Along the right side of a lifting boom, a wrapped hose bundle 35 mm thick runs forward from above the boom's pivot, and it needs a guard against knocks and falling dirt from 80 mm behind the pivot to at least 320 mm ahead of it. The bundle's centre lies 30 mm out from the boom's steel cheek, which can be welded to between 78 mm behind and 104 mm ahead of the pivot and reaches 42 mm above that centre. The hoses must be able to go in from below. Allow for a 200 N knock at the free front end, and for rain; 60 a year.

Hoses that enter from below and dirt that comes from above call for a channel with its back on top. It cannot hold water either. I cut a blank by laser from 3 mm S235 and fold it twice, with a 3 mm inside radius.

Inside it is 55.5 mm wide and 38.5 deep, so the 35 mm bundle has room, and its whole height is covered while it is held up against the back. Left loose, it sags out below, for there are only 3.5 mm to spare. So the laser also cuts three pairs of slots in the back for cable ties, each slot 12 mm long along the boom and 4 wide, 15 and 45 mm out from the cheek: one pair 60 mm behind the pivot, the others 90 and 300 ahead. The front tie thus grips the bundle 20 mm short of the end of the length to be guarded. Weatherproof ties up to 9 mm wide go over the back and round the bundle. The length is 420 mm, from 80 behind the pivot to 340 ahead.

Only the cheek can hold it, so the front 236 mm stand free. A 200 N knock there makes 47 N·m, and the folded section's modulus of about 2.5 cm³ keeps that under 20 MPa. A flat strip of the same sheet would bend. One flange lies flat against the cheek and takes the weld. Against rain, the tray is painted together with the boom after welding, once its cut edges are dressed.

The model, in build123d:

```python
"""Hose tray, drawn upside down: its back lies at y = 0 and its open side faces +y, which is down on the boom.

x runs outward from the cheek's face and z forward along the boom; z = 0 lies 130 mm ahead of the pivot.
"""

from build123d import *

GUARD_T = 3
TRAY_W = 60
TRAY_H = 40
TRAY_L = 420
TIE_SLOT = (12, 4)  # along the boom and across it
TIE_SLOTS = [(x, z) for z in (-190, -40, 170) for x in (15, 45)]  # in pairs, 60 behind the pivot, 90 and 300 ahead
Z = Vector(0, 0, 1)


def folded(line, thick, radius):
    """The section of a folded sheet, from its middle line and its inside radius."""
    with BuildSketch() as section:
        with BuildLine():
            FilletPolyline(*line, radius=radius + thick / 2)
        trace(line_width=thick)
    return section.sketch


TRAY_LINE = [(GUARD_T / 2, TRAY_H), (GUARD_T / 2, 0), (TRAY_W, 0), (TRAY_W, TRAY_H)]

with BuildPart() as part:
    extrude(folded(TRAY_LINE, GUARD_T, GUARD_T), amount=TRAY_L / 2, dir=Z, both=True)
    with BuildSketch(Plane.XZ):  # cable ties hold the hoses up against the back
        with Locations(*TIE_SLOTS):
            SlotOverall(*TIE_SLOT, rotation=90)
    extrude(amount=GUARD_T, both=True, mode=Mode.SUBTRACT)

result = part.part
```
